Each end of a 175 kg laboratory robot rests on two swivel casters, and this part joins them to the welded steel chassis; from the robot's centre they sit at x ±218, y −305, their top plates 115 mm above the floor, each with four M6 screws at 60 × 50 mm and up to 500 N, which acts 22 mm off the swivel axis. Chassis walls stand on top, along y −262 behind the right caster and along x −205 above the left one, and others meet the inner edge at y −240; outside runs a 1.5 mm skin, 600 mm wide, ending at y −425 with R120 corners. Electrical units take M5 screws at (±45, −398) and (±76, −297), and four sensors hang below at x ±93 and 48° round each corner, with M3 screws 14 and 28 mm and a 14 mm grommet 46 mm inside the skin's outer face; 240 a year.

Everything here attaches to one level, so a flat plate does the job without a bend. I laser cut it from S235, which welds to the chassis and is coated with it.

The right caster stands beyond its nearest wall, so the plate is a short cantilever there: 500 N × (43 + 22) mm = 32.5 Nm. On a 100 mm wide band of 6.35 mm plate that gives 48 MPa, well under the yield of 235. The same thickness gives an M6 thread about one diameter of length, so casters and units screw straight into the plate and need no nuts underneath.

The outline is 592 mm wide and 181 mm deep. It follows the skin's corners and stays 2.5 mm inside it. The sensors' holes are plain 3.4 mm ones, because their screws come from above and bite in the sensors. All small holes are drilled, and tapped where needed, after cutting.

The part in CadQuery (millimetres):

```python
"""End deck."""

import math
import cadquery as cq

WIDTH, CORNER = 600, 120
LENGTH = 850
CLEAR = {2: 2.4, 3: 3.4, 4: 4.5, 5: 5.5, 6: 6.6, 8: 9, 10: 11}


def both(half):
    return -half, half


BAY_Y = 240
CASTER_Z = 115
END_DECK = 6.35
CASTER_TRACK = 436
END_DECK_TOP = CASTER_Z + END_DECK
CASTER_AT = [(x, -305) for x in both(CASTER_TRACK / 2)]
CASTER_SCREWS = [(x, y) for x in both(60 / 2) for y in both(50 / 2)]
SENSOR_LEAD_Y = 46
SMALL_GROMMET = (14, 10, END_DECK)


def sensor_points(y):
    """The points a distance y inward of the four sensors."""
    angle, radius = math.radians(48), CORNER - y
    return [*[(x, y - LENGTH / 2) for x in both(93)],
            *[(side * (WIDTH / 2 - CORNER + radius * math.sin(angle)),
               CORNER - LENGTH / 2 - radius * math.cos(angle)) for side in (-1, 1)]]


SENSOR_SCREWS = [point for y in (14, 28) for point in sensor_points(y)]
PANEL_SCREWS = [(x, -398) for x in both(45)]
DECK_UNIT_SCREWS = [(x, -297) for x in both(152 / 2)]

INSET = 4
outer_y = LENGTH / 2 - INSET

deck = (
    cq.Workplane("XY", origin=(0, -(outer_y + BAY_Y) / 2, CASTER_Z))
    .box(WIDTH - 2 * INSET, outer_y - BAY_Y, END_DECK, centered=(True, True, False))
    .edges("|Z and <Y")
    .fillet(CORNER - INSET)
)

# threads are plain, at the major diameter
deck = (
    deck.faces(">Z").workplane(origin=(0, 0, 0))
    .pushPoints([(x + i, y + j) for x, y in CASTER_AT for i, j in CASTER_SCREWS])
    .hole(6)
    .pushPoints(PANEL_SCREWS + DECK_UNIT_SCREWS)
    .hole(5)
    .pushPoints(SENSOR_SCREWS)
    .hole(CLEAR[3])
    .pushPoints(sensor_points(SENSOR_LEAD_Y))
    .hole(SMALL_GROMMET[0])
)

result = deck
```
